Carries the wrist of a welding robot and the two motors that drive it. Datum: roll axis and the neck's end face.
- Neck: fits a shaft with a 72 mm recess, 4 mm deep; six M5 and a 4 mm dowel on a 59 mm circle; bore for cables.
- Bend axis: crosses the roll axis squarely, 447 mm ahead. Its reducer has a 64 mm body and eight M3 on 73 mm, on a face 57 mm to the right.
- Motors: two, 40 mm square and about 105 mm long, parallel to the bend axis, 35 mm above and below the roll axis and about 321 mm behind the bend axis. They sit on sliding plates.
- Belts: 6 mm wide, 77 and 87 mm to the right; pulleys up to 61 mm across.
- A 16 mm torch cable leaves a 25 mm pipe on the roll axis and must bend freely before the wrist.
- Also screwed on: a belt cover with eight M4, on a face 76 mm to the right; a lid over the motors' plugs with four M4 at 58 × 94 mm, on a face 58 mm to the left; a guide ring for the torch cable with two M3, 18 mm apart, 326 mm ahead on a face 46 mm to the right.
- Peak torque: 48 N m roll, 34 N m bend. Light; 1,500 a year.

The cable needs the middle free before the wrist, so the forearm becomes a bulge for the motors with a single arm on the right. A fork would box the cable in. Sand casting in A356 gives this hollow shape with one core, held at the neck, the motor opening and along the belt trough.

The trough is open to the right so that the belts can be laid in, and an open channel twists easily. A 6 mm web under the belts closes the inner part to a box. Nearer the wrist, where the arm is too flat for a box, it is solid. The skin round the trough is 7 mm thick.

The motor plates rest on a milled face 66 mm to the right, over a window of 46 × 113 mm. A second opening on the left reaches the plugs.

The neck's spigot is 71.9 mm across and 5 mm long, so the end face seats before the shoulder. A reamed 25 mm hole, 16 mm long, holds the cable's pipe on the axis.

CAD program (CadQuery, mm):

```python
"""Forearm. X runs forward along the roll axis, y to the left, z up; the neck's end face is at x = 226."""

import math
import cadquery as cq


def circle_of(diameter, count, start=0, centre=(0, 0)):
    turns = [math.radians(start + 360 * k / count) for k in range(count)]
    return [(centre[0] + diameter / 2 * math.cos(t), centre[1] + diameter / 2 * math.sin(t)) for t in turns]


def corners_of(width, height, centre=(0, 0)):
    return [(centre[0] + a * width / 2, centre[1] + b * height / 2) for a, b in ((1, 1), (-1, 1), (-1, -1), (1, -1))]


def sunk(way, level, depth):
    return level - depth if way[0] == "+" else level + depth


def zero_notch(way, level, at, size=(14, 6), depth=5):
    """With the axis at zero, a 6 mm gauge drops into the notches of both its links."""
    return pocket(way, sunk(way, level, depth), level, size, [at], corner=2)


FOREARM_LENGTH = 673
STOCK = 3  # on cast faces that are machined
DRAFT = 2
LEAD_IN = 0.5
MILLED_PLAY = 0.1  # on milled pilots and spigots
DOWEL = 4
DOWEL_FIT = 0.02
PITCH = {3: 0.5, 4: 0.7, 5: 0.8}  # ISO 261
TAP_DRILL = {3: 2.5, 4: 3.3, 5: 4.2}
WAVE_BODY = 64
WAVE_CIRCLE = 73
ROLL_NOTCH, ROLL_NOTCH_SIZE, BEND_NOTCH = 61, (6, 16), 12
NECK_END = 226
NECK_PILOT = 72
ROLL_BORE = 48
ROLL_CIRCLE = 59
ROLL_SCREWS = circle_of(ROLL_CIRCLE, 6)
ROLL_DOWEL_AT = (0, ROLL_CIRCLE / 2)
BULGE_ROWS = [(223, -39, 39, -39, 39, 2), (250, -38, 38, -38, 38, 2), (274, -39, 39, -39, 39, 2), (292, -47, 45, -46, 46, 2.3),
              (308, -62, 54, -59, 59, 3.2), (326, -70, 58, -67, 67, 4.5), (376, -70, 58, -67, 67, 4.5), (400, -70, 56, -65, 65, 4.5)]
COVER_FACE, COVER_CROWN = -76, -98
SIDE_ARM = [(297, 65, -34), (340, 65, -26), (392, 65, -26), (430, 60, -33), (500, 51, -44), (565, 46, -50), (640, 44, -50), (717, 44, -50)]  # x, half height, inner face
SIDE_ARM_ENDS = dict(start=(12, "flat"), end=(44, "z"))
FOREARM_WALL, SIDE_ROOF = 6, 2.5
WEB_FACE, WEB_SPAN, WEB_SOLID, WEB_WINDOW, WEB_WINDOWS = -71, (400, 634), 505, 30, [(432, 0), (480, 0)]  # a web under the belts closes the side arm to a box, solid where it is flat
BULGE_BAND, BULGE_BAND_AT, BULGE_BAND_LEVEL, BULGE_DIMPLE = (46, 70), (350, -8), 69, [(0, -2.5), (5, -2.5), (8, 1), (0, 1)]
WRIST_AT = (FOREARM_LENGTH, 0)
NECK_SHOULDER, ZERO_LUG, ZERO_LUG_SPAN = NECK_END + 5, (15, 20), (33, 66)  # a lug on the neck has this part's zero notch for the roll axis
BELT_COVER_SCREWS = [(x, side * z) for x, z in ((304, 26), (420, 55), (520, 44.5), (640, 39)) for side in (1, -1)]
MOTOR_BAY, MOTOR_RISE, MOTOR_SEAT = 352, 35, -66
MOTOR_PLATE_SLOTS = [(-29, 0), (29, 0)]
MOTOR_PLATE_SCREWS = [(MOTOR_BAY + x, side * MOTOR_RISE) for side in (1, -1) for x, _ in MOTOR_PLATE_SLOTS]
LID_LEVEL = 58
LID_SIZE = (72, 108)
LID_SCREWS = corners_of(58, 94)
GUIDE_AT = 552
GUIDE_LEVEL = -46
GUIDE_SCREWS = [(GUIDE_AT, 9), (GUIDE_AT, -9)]
WAVE_SEAT, WAVE_SCREWS = -57, circle_of(WAVE_CIRCLE, 8, 22.5, WRIST_AT)
GUIDE_TUBE = 25


def section(x, y0, y1, z0, z1, n, mid, slope, side, roof):
    """The outline across X at x: y0 to y1 wide at height mid, z0 to z1 high. n: 2 an ellipse, 3 full, 6 nearly square, (above, below). Both halves lean in from mid by slope, the draft; their crowns fall to both sides by roof."""
    y, half, edges = (y0 + y1) / 2, (y1 - y0) / 2, []
    for high, power in zip((z1 - mid, z0 - mid), n):
        if abs(high) < 1e-6:
            edges.append(cq.Edge.makeLine(cq.Vector(x, y1, mid), cq.Vector(x, y0, mid)))
            continue
        lean = min(slope * abs(high), 0.6 * half)
        turns = [k * math.pi / 400 for k in range(401)]
        rise = [abs(math.sin(t)) ** (2 / power) if 0 < k < 400 else 0 for k, t in enumerate(turns)]
        fine = [cq.Vector(x, y + (half - lean * r) * math.copysign(abs(math.cos(t)) ** (2 / power), math.cos(t)), mid + high * r) for t, r in zip(turns, rise)]
        fine = [p - cq.Vector(0, 0, math.copysign(roof * r * abs(p.y - y), high)) for p, r in zip(fine, rise)]
        run = [0]
        for a, b in zip(fine, fine[1:]):
            run.append(run[-1] + (b - a).Length)
        points = [fine[0]]
        for k in range(1, 12):
            s = run[-1] * k / 12
            i = sum(v <= s for v in run) - 1
            points.append(fine[i] + (fine[i + 1] - fine[i]) * ((s - run[i]) / (run[i + 1] - run[i])))
        points.append(fine[-1])
        ways = [cq.Vector(0, -lean, way * high).normalized() * (run[-1] / 12) for way in (1, -1)]
        edges.append(cq.Edge.makeSpline(points, tangents=ways, parameters=[float(k) for k in range(13)], scale=False))
    if side:
        edges = [edges[side < 0], cq.Edge.makeLine(cq.Vector(x, y0, mid), cq.Vector(x, y1, mid))]
    return cq.Wire.assembleEdges(edges)


def rounded(s, depth, how):
    """Rows that close the end s over depth: a barrel about "z" (which narrows at its tip, for draft), or "flat" with an edge of that radius."""
    x, y0, y1, z0, z1, n, mid = s
    y, out = (y0 + y1) / 2, []
    for f in (0.12, 0.2, 0.3, 0.4, 0.5, 0.6, 0.7, 0.8, 0.87, 0.93, 0.97, 0.99, 1):
        fy, fz = {"z": (f, 1 - (1 - f) ** 4 * 1.3), "flat": (1, 1)}[how]
        edge = abs(depth) * (1 - f) * (how == "flat")
        out.append((x + depth * (1 - math.sqrt(1 - f * f)), y + (y0 - y) * fy + edge, y + (y1 - y) * fy - edge, mid + (z0 - mid) * fz + edge, mid + (z1 - mid) * fz - edge, n, mid))
    return out


def even(rows):
    """Rows at even steps, on curves that pass through the given ones and never overshoot them: a loft through uneven sections bulges."""
    flat = [(*r[:5], r[5], r[5], r[6]) for r in rows]
    steps = [math.hypot(b[0] - a[0], max(abs(v - u) for u, v in zip(a[1:5], b[1:5]))) for a, b in zip(flat, flat[1:])]
    rates = [[(v - u) / h for u, v in zip(a, b)] for a, b, h in zip(flat, flat[1:], steps)]
    slopes = [rates[0], *([2 * p * q / (p + q) if p * q > 0 else 0 for p, q in zip(a, b)] for a, b in zip(rates, rates[1:])), rates[-1]]
    out, count = [], min(max(round(sum(steps) / 15), 20), 40)
    for i in range(count):
        s, k = i * sum(steps) / (count - 1), 0
        while k < len(steps) - 1 and s > steps[k]:
            s, k = s - steps[k], k + 1
        t, h = s / steps[k], steps[k]
        r = [(1 + 2 * t) * (1 - t) ** 2 * a + t * (1 - t) ** 2 * h * p + t * t * (3 - 2 * t) * b + t * t * (t - 1) * h * q for a, b, p, q in zip(flat[k], flat[k + 1], slopes[k], slopes[k + 1])]
        out.append((*r[:5], (r[5], r[6]), r[7]))
    return out


def laid(rows, wall, start, end, past):
    rows = [(*r[:5], r[5] if len(r) > 5 else 2.5, r[6] if len(r) > 6 else (r[3] + r[4]) / 2) for r in rows]
    if wall:
        slope = lambda k, i: (rows[min(k + 1, len(rows) - 1)][i] - rows[max(k - 1, 0)][i]) / (rows[min(k + 1, len(rows) - 1)][0] - rows[max(k - 1, 0)][0])
        rows = [(r[0], *(r[i] + wall * math.hypot(1, slope(k, i)) * (1 if i % 2 else -1) for i in range(1, 5)), *r[5:]) for k, r in enumerate(rows)]
    for way, how in ((1, start), (-1, end)):
        first, rest = (rows[0], rows[1:]) if way > 0 else (rows[-1], rows[-2::-1])
        first = (first[0] + way * (wall if how else -past * bool(wall)), *first[1:])
        rows = ((rounded(first, way * max(how[0] - wall, 1), how[1]) if how else [first]) + rest)[::way]
    return even(rows)


def body(rows, wall=0.0, start=None, end=None, side=0, past=1.0, draft=1.5, roof=0, at=cq.Plane.XY()):
    """A smooth solid along X through rows (x, y0, y1, z0, z1, n, mid); n and mid may be left off.
    start, end: (depth, "z" or "flat") closes that end inside the first or last x, round or with an edge radius, and the next row lies further in than depth; None cuts it square and leaves it open.
    With wall: the room inside, which runs past an open end. side: 1 or -1 gives only what lies above or below mid; a room then reaches 1 past it, so that a half shell is the one less the other. at: where X, Y and Z lie."""
    rows = [(*r[:6], r[6] - side * bool(wall)) for r in laid(rows, wall, start, end, past)]
    near = [(rows[max(k - 1, 0)], rows[min(k + 1, len(rows) - 1)]) for k in range(len(rows))]
    steep = [min(math.hypot(1, max(abs(b[1] - a[1]), abs(b[2] - a[2])) / (b[0] - a[0])), 4) for a, b in near]
    wires = [section(*r, math.tan(math.radians(draft)) * s, side, math.tan(math.radians(roof))).moved(cq.Location(at)) for r, s in zip(rows, steep)]
    return cq.Workplane(obj=cq.Solid.makeLoft(wires))


WAYS = {"+X": (1, 0, 0), "-X": (-1, 0, 0), "+Y": (0, 1, 0), "-Y": (0, -1, 0), "+Z": (0, 0, 1), "-Z": (0, 0, -1)}


def spot(way, level, at=(0, 0)):
    return {"X": (level, at[0], at[1]), "Y": (at[0], level, at[1]), "Z": (at[0], at[1], level)}[way[1]]


def facing(way, level=0, at=(0, 0)):
    """A place on the face that looks along way: its z is that way."""
    return cq.Plane(spot(way, level, at), (0, 1, 0) if way[1] == "X" else (1, 0, 0), WAYS[way])


def revolved(outline, place):
    """A solid of revolution from (radius, z) points."""
    points = [p for p, q in zip(outline, [*outline[1:], outline[0]]) if math.dist(p, q) > 1e-6]
    upright = cq.Plane(place.origin, place.xDir, place.yDir * -1)
    return cq.Workplane(upright).polyline(points).close().revolve(360, (0, 0, 0), (0, 1, 0))


def rod(diameter, z0, z1, place):
    return cq.Workplane(place).workplane(offset=min(z0, z1)).circle(diameter / 2).extrude(abs(z1 - z0))


def rounded_rectangle(size, corner):
    return cq.Sketch().rect(*size).vertices().fillet(corner)


def pad(size, corner, height, place, draft=0, edge=0):
    """A block with rounded corners, drafted, with a radius round its top."""
    solid = cq.Workplane(place)
    if corner * 2 >= min(size):
        solid = solid.slot2D(max(size), min(size), 90 * (size[1] > size[0]))
    elif corner:
        solid = solid.placeSketch(rounded_rectangle(size, corner))
    else:
        solid = solid.rect(*size)
    solid = solid.extrude(height, taper=draft)
    if edge:
        solid = solid.faces(cq.selectors.DirectionMinMaxSelector(place.zDir)).edges().fillet(edge)
    return solid


def is_inside_corner(edge, solid):
    """Whether two faces of the solid meet hollow in this edge."""
    faces = edge.ancestors(solid, "Face").Faces()
    if len(faces) < 2:
        return False
    middle = edge.positionAt(0.5)
    a, b = (face.normalAt(middle) for face in faces[:2])
    return a.dot(b) < 0.97 and solid.isInside(middle + (a - b).normalized() * 0.3)


def holes(way, level, at, d, depth, kind):
    """What holes take away, with their mouths at level; kind: reamed, dowel or tapped."""
    if kind == "reamed":
        tools = [rod(d, 0, -depth - 0.5, facing(way, level, p)) for p in at]
    else:
        r = d / 2
        core = (TAP_DRILL[d] if kind == "tapped" else round(d) - 0.2) / 2
        deep = depth + (3 * PITCH[d] if kind == "tapped" else 1.5)
        outline = [(0, 0), (r, 0), (r, -depth), (core, -depth), (core, -deep), (0, -deep - 0.6 * core)]
        tools = [revolved(outline, facing(way, level, p)) for p in at]
    return cq.Workplane().newObject([tool.val() for tool in tools])


def pocket(way, floor, top, size, at=((0, 0),), island=0, fit=False, corner=10):
    """What a pocket takes away, from floor to top; island: all round it is cleared."""
    high = abs(top - floor)
    if isinstance(size, tuple):
        tools = [pad(size, corner, high + 0.01, facing(way, floor, p)) for p in at]
    else:
        r, inner, lead = size / 2, island / 2, LEAD_IN * fit
        if island:
            outline = [(inner, 0), (r, 0), (r, high), (inner - lead, high), (inner, high - lead)]
        else:
            outline = [(0, 0), (r, 0), (r, high - lead), (r + lead, high), (r + lead, high + 0.01), (0, high + 0.01)]
        tools = [revolved(outline, facing(way, floor, p)) for p in at]
    return cq.Workplane().newObject([tool.val() for tool in tools])


ALONG_SIDE = cq.Plane((0, 0, 0), (1, 0, 0), (0, 1, 0))


def side_arm_rows():
    return [(x, -half, half, COVER_CROWN, inner, 5, COVER_FACE - STOCK) for x, half, inner in SIDE_ARM]


def drafted_end(solid, way, level):
    """Lets a flat end fall away to both sides of a parting at z = 0."""
    outward = cq.Vector(*WAYS[way])
    for side in (1, -1):
        inward = outward * -1 - cq.Vector(0, 0, side * math.tan(math.radians(1.3)))
        end = cq.Plane(cq.Vector(*spot(way, level)) - outward * 0.2, normal=inward)
        solid = solid.intersect(cq.Workplane(end).box(2000, 2000, 1000, centered=(True, True, False)))
    return solid


def forearm_outside():
    bulge = drafted_end(body(BULGE_ROWS, end=(14, "flat"), draft=DRAFT), "+X", BULGE_ROWS[-1][0])
    side_arm = drafted_end(body(side_arm_rows(), side=1, roof=SIDE_ROOF, at=ALONG_SIDE, **SIDE_ARM_ENDS), "-X", SIDE_ARM[0][0])
    forearm = bulge.union(side_arm)
    solid = forearm.solids().val()
    forearm = forearm.edges().filter(lambda edge: is_inside_corner(edge, solid)).fillet(5)
    forearm = (
        forearm
        .union(pad(LID_SIZE, 9, 32, facing("+Y", LID_LEVEL + STOCK - 32, (MOTOR_BAY, 0))))
        .union(pad((16, 42), 8, 12, facing("+Y", GUIDE_LEVEL + STOCK - 12, (GUIDE_AT, 0))))
        .union(pad(ZERO_LUG, 4, ZERO_LUG_SPAN[1] - ZERO_LUG_SPAN[0], facing("+Z", ZERO_LUG_SPAN[0], (NECK_SHOULDER - STOCK + ZERO_LUG[0] / 2, 0)), DRAFT, 2))
    )
    for way, side in (("+Z", 1), ("-Z", -1)):
        forearm = forearm.union(pad(BULGE_BAND, 10, 10, facing(way, side * (BULGE_BAND_LEVEL - 10), BULGE_BAND_AT), 10, 1.5))
        forearm = forearm.cut(revolved(BULGE_DIMPLE, facing(way, side * BULGE_BAND_LEVEL, BULGE_BAND_AT)))
    return forearm


def forearm_room():  # the neck's bore, the motor bay and the belt trough
    trough = (
        body(side_arm_rows(), FOREARM_WALL + 1, side=1, roof=SIDE_ROOF, at=ALONG_SIDE, **SIDE_ARM_ENDS)
        .cut(pad((120, 150), 0, 60, facing("+Y", MOTOR_SEAT - STOCK, (MOTOR_BAY - 8, 0))))
        .cut(pad((110, 110), 0, 30, facing("+Y", WAVE_SEAT - 11, WRIST_AT)))
    )
    for start, thick in ((WEB_SPAN[0], FOREARM_WALL), (WEB_SOLID, 40)):
        trough = trough.cut(pad((WEB_SPAN[1] - start, 150), 0, thick, facing("+Y", WEB_FACE, ((start + WEB_SPAN[1]) / 2, 0))))
    for at in WEB_WINDOWS:
        trough = trough.union(rod(WEB_WINDOW, -1, FOREARM_WALL + 1, facing("+Y", WEB_FACE, at)))
    for at in BELT_COVER_SCREWS:
        trough = trough.cut(rod(11, 0, 60, facing("+Y", COVER_FACE - 10, at)))

    neck = revolved([(0, NECK_END - STOCK - 1), (ROLL_BORE / 2, NECK_END - STOCK - 1), (ROLL_BORE / 2, 246), (30, 256), (30, 280), (0, 280)], facing("+X"))
    sections = [
        rounded_rectangle(size, corner).moved(cq.Location(cq.Vector(middle, 0, x)))
        for x, size, corner, middle in ((276, (62, 62), 30, 0), (296, (76, 78), 34, 0), (312, (92, 104), 24, -3), (328, (99, 116), 12, -3.5), (384, (99, 116), 12, -3.5))
    ]
    bay = cq.Workplane(facing("+X")).placeSketch(*sections).loft(ruled=True)
    return (
        trough
        .union(neck)
        .union(bay)
        .union(pad((40, 107), 6, 26, facing("+Y", MOTOR_SEAT - STOCK - 1, (MOTOR_BAY, 0))))
        .union(pad((46, 98), 10, 26, facing("+Y", LID_LEVEL + STOCK - 26, (MOTOR_BAY, 0))))
    )


FOREARM_CUTS = [
    # Cover face
    pocket("-Y", COVER_FACE, COVER_FACE - STOCK, (450, 160), [(507, 0)]),
    # Motor plate seat and motor window
    pocket("-Y", MOTOR_SEAT, COVER_FACE, (78, 114), [(MOTOR_BAY, 0)], corner=6),
    pocket("-Y", MOTOR_SEAT + 18, MOTOR_SEAT, (46, 113), [(MOTOR_BAY, 0)], corner=6),
    # Motor plate screws and cover screws
    holes("-Y", MOTOR_SEAT, MOTOR_PLATE_SCREWS, 4, 10, "tapped"),
    holes("-Y", COVER_FACE, BELT_COVER_SCREWS, 4, 9, "tapped"),
    # Lid face and screws
    pocket("+Y", LID_LEVEL, LID_LEVEL + STOCK, (100, 136), [(MOTOR_BAY, 0)]),
    holes("+Y", LID_LEVEL, [(MOTOR_BAY + x, z) for x, z in LID_SCREWS], 4, 9, "tapped"),
    # Guide seat and screws
    pocket("+Y", GUIDE_LEVEL, GUIDE_LEVEL + STOCK, (24, 50), [(GUIDE_AT, 0)]),
    holes("+Y", GUIDE_LEVEL, GUIDE_SCREWS, 3, 9, "tapped"),
    # Reducer seat, zero notch, bore and screws
    pocket("+Y", WAVE_SEAT, WAVE_SEAT + 8, (120, 96), [(FOREARM_LENGTH + 18, 0)], corner=42),
    zero_notch("+Y", WAVE_SEAT, (FOREARM_LENGTH + BEND_NOTCH, 45), (6, 14), 4),
    pocket("+Y", WAVE_SEAT - 13, WAVE_SEAT, WAVE_BODY, [WRIST_AT], fit=True),
    holes("+Y", WAVE_SEAT, WAVE_SCREWS, 3, 7, "tapped"),
    # Neck face, pilot, zero notch, screws and dowel
    pocket("-X", NECK_END, NECK_END - STOCK, 90),
    pocket("-X", NECK_SHOULDER, NECK_END, 2 * ZERO_LUG_SPAN[1] + 6, island=NECK_PILOT - MILLED_PLAY, fit=True),
    zero_notch("-X", NECK_SHOULDER, (0, ROLL_NOTCH), ROLL_NOTCH_SIZE),
    holes("-X", NECK_END, ROLL_SCREWS, 5, 13, "tapped"),
    holes("-X", NECK_END, [ROLL_DOWEL_AT], DOWEL + DOWEL_FIT, 7, "dowel"),
    # Guide pipe seat
    holes("-X", 384, [(0, 0)], GUIDE_TUBE, 16, "reamed"),
]

forearm = forearm_outside().cut(forearm_room())
for tools in FOREARM_CUTS:
    forearm = forearm.cut(tools)

result = forearm
```
